In the pocket, a pair of spring-opened fishing pliers is kept shut by this part, which the thumb of the holding hand swings 21° to free the jaws. It lies on the fixed half's face and is keyed to a rivet 3.1 mm across with flats 2.3 mm apart, which is the datum. The moving half occupies 0.05 to 2.95 mm above that face; beside the latch's centre line it has an edge 2.45 mm off and a notch 4.3 mm deep from that line, running from 7.4 to 10.2 mm out at its mouth and from 6.5 to 9.65 at its floor. The spring pulls the notch away from the rivet with about 9 N. Nothing may stand more than 6.4 mm above the face; it works in salt water, and 60,000 a year are needed.

A strip bent up in a progressive die does the whole job: an eye, an arm, a lug for the notch and a fold for the thumb. It is 0.6 mm stainless 420, hardened after bending, with bends of 0.9 mm inside radius.

The eye lies flat on the fixed half. The arm then steps up 1 mm, clear of that half. From its side the lug turns up to 3.9 mm, past the notch's upper edge. It is 2.2 mm wide, and its outer face stops 0.4 mm short of the notch's floor.

The lug's loaded flank is cut back by 0.4 mm at its root, which makes a slight hook. It so lies nearly square to the line to the rivet, and the 9 N pull can't swing the latch open. About 0.2 mm of play lets it drop in.

The thumb fold ends 5 mm up, 2 mm above the moving half, with rounded corners.

CAD program (FreeCAD, mm):

```python
"""Latch."""

from math import radians, sqrt, tan

import FreeCAD as App
import Part
from FreeCAD import Vector

LATCH_L, LATCH_W, LATCH_T, LATCH_R = 11, 4.8, 0.6, 0.9
STEP_X, STEP_ANGLE, STEP = 3.5, 30, 1  # the arm steps up, clear of the fixed half
LUG_X, LUG_W = 7.2, 2.2
LUG_Y = LATCH_W / 2 + LATCH_R  # the lug's bend starts outside the arm's edge
LUG_H, LUG_HOOK, THUMB_H, THUMB_R = 3.9, 0.4, 5, 0.6
RIVET_HOLE, RIVET_HOLE_AF = 3.2, 2.4


def prism(points, direction):
    """Extrude the closed outline through the given points."""
    return Part.Face(Part.makePolygon([*points, points[0]])).extrude(direction)


def round_bends(strip, inner, outer):
    """Round the edges at the given points, inside and outside the strip's bends."""
    for points, radius in ((inner, LATCH_R), (outer, LATCH_R + LATCH_T)):
        for point in points:
            edge = min(strip.Edges, key=lambda e: e.CenterOfMass.distanceToPoint(point))
            strip = strip.makeFillet(radius, [edge])
    return strip


arm_x = STEP_X + STEP / tan(radians(STEP_ANGLE))
arm_top = STEP + LATCH_T
miter = LATCH_T / 2 * tan(radians(STEP_ANGLE / 2))
fold_x = LATCH_L - LATCH_T

# stepped arm and thumb fold
lower = [(STEP_X + miter, 0), (arm_x + miter, STEP), (LATCH_L, STEP)]
upper = [(STEP_X - miter, LATCH_T), (arm_x - miter, arm_top), (fold_x, arm_top)]
outline = [(0, 0), *lower, (LATCH_L, THUMB_H), (fold_x, THUMB_H), *reversed(upper), (0, LATCH_T)]
arm = prism([Vector(x, -LATCH_W / 2, z) for x, z in outline], Vector(0, LATCH_W, 0))
arm = round_bends(
    arm,
    inner=[Vector(x, 0, z) for x, z in (upper[0], lower[1], upper[2])],
    outer=[Vector(x, 0, z) for x, z in (lower[0], upper[1], lower[2])],
)
thumb_corners = [
    e for e in arm.Edges
    if e.BoundBox.ZMin > THUMB_H - 0.01 and e.BoundBox.XLength > LATCH_T / 2
]
arm = arm.makeFillet(THUMB_R, thumb_corners)

# lug
lug_out = LUG_Y + LATCH_T
outline = [(0, STEP), (lug_out, STEP), (lug_out, LUG_H), (LUG_Y, LUG_H), (LUG_Y, arm_top), (0, arm_top)]
lug = prism([Vector(LUG_X, y, z) for y, z in outline], Vector(LUG_W, 0, 0))
lug_mid = LUG_X + LUG_W / 2
lug = round_bends(
    lug,
    inner=[Vector(lug_mid, LUG_Y, arm_top)],
    outer=[Vector(lug_mid, lug_out, STEP)],
)

# its hooked flank lies square to the pull, so the spring can't cam it out
hook = prism(
    [
        Vector(LUG_X, LATCH_W / 2, 0),
        Vector(LUG_X + LUG_HOOK, LATCH_W / 2, 0),
        Vector(LUG_X, LUG_Y, 0),
    ],
    Vector(0, 0, LUG_H),
)

eye = Part.makeCylinder(LATCH_W / 2, LATCH_T)

# a hole with two flats
hole_r, flat_y = RIVET_HOLE / 2, RIVET_HOLE_AF / 2
flat_x = sqrt(hole_r**2 - flat_y**2)
a, b = Vector(flat_x, -flat_y, 0), Vector(flat_x, flat_y, 0)
c, d = Vector(-flat_x, flat_y, 0), Vector(-flat_x, -flat_y, 0)
rivet_wire = Part.Wire([
    Part.Arc(a, Vector(hole_r, 0, 0), b).toShape(),
    Part.LineSegment(b, c).toShape(),
    Part.Arc(c, Vector(-hole_r, 0, 0), d).toShape(),
    Part.LineSegment(d, a).toShape(),
])
rivet_hole = Part.Face(rivet_wire).extrude(Vector(0, 0, LATCH_T))

result = arm.fuse(lug).cut(hook).fuse(eye).cut(rivet_hole).removeSplitter()
Part.show(result)
```
